Where a cable conduit is clamped to a robot's moving arm, it needs a guard against knocks and weld spatter. The guard also holds a hose sleeve that runs outside it.

Datum: the middle of the clamp, on the arm's face. X is across the arm, Y outward, Z along the conduit.

- Conduit 29.3 mm thick. Its clamp is 72 mm long in X, 18 mm in Z, and stands 35 mm high.
- The arm has two flat flanks, at X = −52 and X = +59. Each has two M5 threads at Y = −42, Z = ±36.
- The sleeve is 34.6 mm thick, parallel to the conduit, and is tied at X = 0, Z = 45. It pulls with about 50 N.
- The conduit must be reachable for service.
- Quantity: 400 a year.

A U of 2 mm DC01 sheet does this with two bends and no press tool. It is laser cut, bent and painted.

The inside width of 111 mm is the distance between the arm's flanks, so the legs lie flat on them. The legs are 98 mm deep and the web is 115 mm wide outside; legs shorter than the web clear the punch at the second bend. The web's inner face stands 45 mm from the arm, about 10 mm clear of the clamp.

The hood is 114 mm long, enough for the screws at ±36 mm and the tie at 45 mm. Its four holes are 6 mm for M5 screws, and that play takes up the bending tolerance. Two slots of 3 × 10 mm, 16 mm apart, take the sleeve's tie. Cutting that tie and removing four screws uncovers the conduit.

CAD program (build123d, mm):

```python
"""Conduit hood.

The brief's datum lies at (-26, -219, 395) here. Its X and Y are -X and -Y here, so outward is -Y; Z is the same.
"""

import math
from dataclasses import dataclass, replace
from build123d import *

X, Y, Z = Vector(1, 0, 0), Vector(0, 1, 0), Vector(0, 0, 1)
HERE = Location()
CUT = Mode.SUBTRACT
METRIC = {3: (0.5, 2.5, 3.4, 5.5, 2.5, 6), 4: (0.7, 3.3, 4.5, 7, 3, 8), 5: (0.8, 4.2, 5.5, 8.5, 4, 9.5), 6: (1, 5, 6.6, 10, 5, 11),
          8: (1.25, 6.8, 9, 13, 6, 15), 10: (1.5, 8.5, 11, 16, 8, 18), 12: (1.75, 10.2, 13.5, 18, 10, 20), 16: (2, 14, 18, 24, 14, 34)}


def frame(origin, z, x):
    return Location(Plane(origin, x_dir=x, z_dir=z))


def oblong(x0, x1, y0, y1, radius=0):
    return [(x0, y0, radius), (x1, y0, radius), (x1, y1, radius), (x0, y1, radius)]


@dataclass(frozen=True)
class Bolts:
    """A group of screws. at: the face of the tapped piece, Z toward the heads; grip: from there to the heads; through: the wall, if tapped right through."""
    size: int
    length: float
    grip: float
    points: tuple
    at: Location = None
    through: float = 0
    kind: str = "ISO4762"

    @property
    def pitch(self):
        return METRIC[self.size][0]

    @property
    def thread(self):
        return math.ceil(self.through + 2.5 * self.pitch if self.through else self.length - self.grip + 2 * self.pitch)

    @property
    def drilled(self):
        return self.thread + math.ceil(2 * self.pitch)

    def on(self, at):
        return replace(self, at=at)


SIDE = frame((0, 0, 0), -Y, X)  # Z to the robot's right; outlines in (x, z)
LID_THICK = 2
HOOD_SPAN = (338, 452)
HOOD_FRONT = 26
HOOD_BACK = -85
HOOD_OUT = 266
HOOD_IN = 168
HOOD_BEND = 3
HOOD_MID = sum(HOOD_SPAN) / 2
HOOD_HOLE = 6
HOOD_BOLTS = [Bolts(5, 10, LID_THICK, ((0, -36), (0, 36)), frame((x, -177, HOOD_MID), way, Y), 12, "ISO7380") for x, way in ((HOOD_FRONT, X), (HOOD_BACK, -X))]
SADDLE_X = -26
TIE_SLOTS, TIE_AT = [oblong(x - 1.5, x + 1.5, -5, 5, 1.5) for x in (-8, 8)], 45  # for the tie of the process sleeve


def corners(points):
    """For each corner of an outline: where its arc starts, its middle and where it ends (one point, if it is sharp)."""
    out = []
    for before, here, after in zip(points[-1:] + points[:-1], points, points[1:] + points[:1]):
        p, radius = Vector(*here[:2]), here[2] if len(here) > 2 else 0
        a, b = (Vector(*before[:2]) - p).normalized(), (Vector(*after[:2]) - p).normalized()
        half = math.acos(max(-1, min(1, a.dot(b)))) / 2
        out.append((p + a * (radius / math.tan(half)), p + (a + b).normalized() * (radius / math.sin(half) - radius), p + b * (radius / math.tan(half))) if radius else (p,))
    return out


def sketch(points, at=HERE):
    turns, edges = corners(list(points)), []
    for here, after in zip(turns, turns[1:] + turns[:1]):
        if len(here) == 3:
            edges.append(Edge.make_three_point_arc(*here))
        if (after[0] - here[-1]).length > 1e-5:
            edges.append(Edge.make_line(here[-1], after[0]))
    face = Face(Wire(edges))
    return (face if face.normal_at().Z > 0 else -face).moved(at)


def spot(at, *point):
    return (at * Pos(*point)).position if point else at.position


def way(at, direction=Z):
    return spot(at, *direction) - at.position


def slab(points, z0, z1, at=HERE, mode=Mode.ADD):
    extrude(sketch(points, at * Pos(0, 0, z0)), z1 - z0, dir=way(at), mode=mode)


def holes(diameter, points, z0, z1, at=HERE):
    add([Solid.make_cylinder(diameter / 2, z1 - z0).moved(at * Pos(x, y, z0)) for x, y in points], mode=CUT)


outer = HOOD_BEND + LID_THICK
with BuildPart() as hood:
    slab([(HOOD_BACK, -HOOD_IN), (HOOD_BACK - LID_THICK, -HOOD_IN), (HOOD_BACK - LID_THICK, -HOOD_OUT, outer), (HOOD_FRONT + LID_THICK, -HOOD_OUT, outer), (HOOD_FRONT + LID_THICK, -HOOD_IN),
          (HOOD_FRONT, -HOOD_IN), (HOOD_FRONT, LID_THICK - HOOD_OUT, HOOD_BEND), (HOOD_BACK, LID_THICK - HOOD_OUT, HOOD_BEND)], *HOOD_SPAN)
    for bolts in HOOD_BOLTS:
        holes(HOOD_HOLE, bolts.points, 0, LID_THICK, bolts.at)
    for slot in TIE_SLOTS:
        slab(slot, -LID_THICK, 0, SIDE * Pos(SADDLE_X, HOOD_MID + TIE_AT, HOOD_OUT), CUT)

result = hood.part
```
